Draining a drone's spray tank and cleaning its strainer means taking a hose tee off the outlet, daily, with gloves on. This part holds the tee there.

- Datum: rim of the outlet spigot, on its axis; z away from the tank (mm).
- Spigot: outside thread M52 × 3, from z = −15 to 0. The tank's wall is at z = −22.
- On the rim lies a gasket, 48 across, 3.2 thick when squeezed; on that the tee's flange, 48 across and 3 thick.
- The tee's stem is 16 across. Its two hose barbs, 9.5 across, form a bar 40 long at z = 25.
- The tee and its hoses must not turn while the part is undone. The part goes on over the bare tee.
- Liquid pressure: 0.05 bar, threefold in gusts.
- Pesticides, sun. 1000 a year.

Since the tee may not turn, the part is a ring nut that turns round it and presses on its flange. The pressure is slight, so PP is strong enough, and it resists the chemicals. Sun makes plain PP brittle, so it is a UV-stabilised grade, coloured with carbon black.

The eye is 42 mm. The tee's bar measures √(40² + 9.5²) = 41.1 mm over its corners, so the nut passes over it, and a ledge 3 mm wide still bears on the 48 mm flange.

The skirt is 19 mm deep inside. It reaches z = −12.8 mm, which gives about four turns of thread and stays 9 mm clear of the tank. The wall outside the thread is about 3 mm, and the top is 2.8 mm thick. Twelve ribs round the skirt give a wet glove its grip.

It is moulded with a plain bore of 48.8 mm and draft on the outside, and the thread is chased afterwards. At 1000 a year that costs less than a mould with an unscrewing core. The tee's 48 mm flange still enters the moulded bore. The model shows the bore at the thread's major diameter, 52 mm; moulded like that, it would leave nothing to cut the thread in.

The model, in CadQuery:

```python
"""Outlet cap. A ring nut: the tee and its hoses stay still while it is undone to drain the tank and clean the strainer.

Here z = 0 is the tank's wall; the spigot's rim, the brief's datum, lies at z = 22.
"""

import cadquery as cq

DRAFT = 1
CAP_WALL = 2.8
OUTLET_D = 52
OUTLET_L = 22

OUTLET_GASKET = (48, 34, 4)
OUTLET_SKIRT = 19
OUTLET_EYE = 42
TEE_FLANGE = 3
TEE_SEAT_Z = OUTLET_L + 0.8 * OUTLET_GASKET[2]
OUTLET_FLOOR = TEE_SEAT_Z + TEE_FLANGE


def outlet_outside():
    mouth = OUTLET_FLOOR - OUTLET_SKIRT
    cap = (
        cq.Workplane("XY", origin=(0, 0, mouth))
        .circle((OUTLET_D + 2 * CAP_WALL + 0.6) / 2)
        .extrude(OUTLET_SKIRT + CAP_WALL, taper=DRAFT)
        .faces(">Z")
        .edges()
        .fillet(2.5)
    )
    rib = cq.Sketch().rect(5, 2.6).vertices().fillet(0.8).reset()
    ribs = (
        cq.Workplane("XY")
        .polarArray(OUTLET_D / 2 + CAP_WALL + 0.5, 0, 360, 12)
        .placeSketch(rib)
        .extrude(OUTLET_SKIRT, taper=DRAFT)
        .translate((0, 0, mouth))
    )
    return cap.union(ribs)


bore = cq.Workplane("XY", origin=(0, 0, OUTLET_FLOOR - OUTLET_SKIRT)).circle(OUTLET_D / 2).extrude(OUTLET_SKIRT)
eye = cq.Workplane("XY", origin=(0, 0, OUTLET_L)).circle(OUTLET_EYE / 2).extrude(10)

result = outlet_outside().cut(bore).cut(eye)
```
